Four long screws pull a motor's two end shields on to its aluminium housing. Measure from the mounting face, to the rear.

The front shield has an M6 thread from 0 to 21 mm, and nothing may stand out of the mounting face. The screw then passes a 6.6 mm hole through the housing. The rear shield has a 13 mm counterbore with a 1.6 mm washer in it; the washer's top is at 224.1 mm, and the rim of the counterbore at 229 mm. The head may stand up to 3 mm out, and a key must reach it from behind.

Each screw is tightened to 5 kN. The aluminium outgrows steel as the motor warms by 100 K, and raises that to 10 kN. The motor heats and cools daily, and is open to splashes. We use 12,000 a year.

The load doubles with heat, so strength comes first: 10 kN on an M6 thread's 20.1 mm² is 500 MPa. Boron steel 23MnB4, tempered to class 10.9, carries that with a good margin.

At 12,000 a year the screw is headed from wire and its thread rolled, with no metal cut away. The shank stays at 5.35 mm, the size from which the thread is rolled. It is also more elastic than a full 6 mm shank, so it gains less load as the housing grows, and sees 445 MPa.

The length under the head is 220 mm, which puts the tip 4.1 mm behind the mounting face and about 17 mm of thread in the shield. The thread is 25 mm long, so it does not run out at the joint.

The head is 10 mm across and 6 mm high, with a 5 mm hexagon socket. It clears the counterbore and stands 1.1 mm out.

CAD program (FreeCAD, mm):

```python
"""Tie bolt. z = 0 is the underside of the head, 224.1 mm behind the mounting face, and z runs to the rear."""

import math

import FreeCAD as App
import Part
from FreeCAD import Vector

LEAD_IN = 0.5
PITCH = {3: 0.5, 4: 0.7, 6: 1, 8: 1.25, 23: 1}
SCREW_HEADS, SOCKET_DEEP = {3: (5.5, 2.5), 4: (7, 3), 6: (10, 5)}, 0.55  # head and key to ISO 4762; the socket's depth in diameters
TIE_M = 6
TIE_L = 220
TIE_SHANK_D, TIE_THREAD_L = 5.35, 25  # the shank stays at the size that the thread is rolled from


def bore_section(wall):
    """The half section of the room inside a wall of (radius, z)."""
    points = [(0, wall[0][1]), *wall, (0, wall[-1][1])]
    return Part.Face(Part.makePolygon([Vector(r, 0, z) for r, z in points + points[:1]]))


def tie_bolt_outline(tip_d):
    """Corners (radius, z) from the tip to the top of the head."""
    head, shank, tip, run_out = SCREW_HEADS[TIE_M][0] / 2, TIE_SHANK_D / 2, tip_d / 2, TIE_THREAD_L - TIE_L
    return [(shank - LEAD_IN, -TIE_L), (tip, PITCH[TIE_M] - TIE_L), (tip, run_out), (shank, run_out), (shank, -0.3), (shank + 0.3, 0), (head - 0.3, 0), (head, 0.3),
            (head, TIE_M - LEAD_IN), (head - LEAD_IN, TIE_M)]


bolt = bore_section(tie_bolt_outline(TIE_M)).revolve(Vector(0, 0, 0), Vector(0, 0, 1), 360)

corner_r = SCREW_HEADS[TIE_M][1] / 2 / math.cos(math.pi / 6)
corners = [Vector(corner_r * math.cos(i * math.pi / 3), corner_r * math.sin(i * math.pi / 3), TIE_M) for i in range(6)]
socket = Part.Face(Part.makePolygon(corners + corners[:1])).extrude(Vector(0, 0, -SOCKET_DEEP * TIE_M))

result = bolt.cut(socket)
Part.show(result)
```
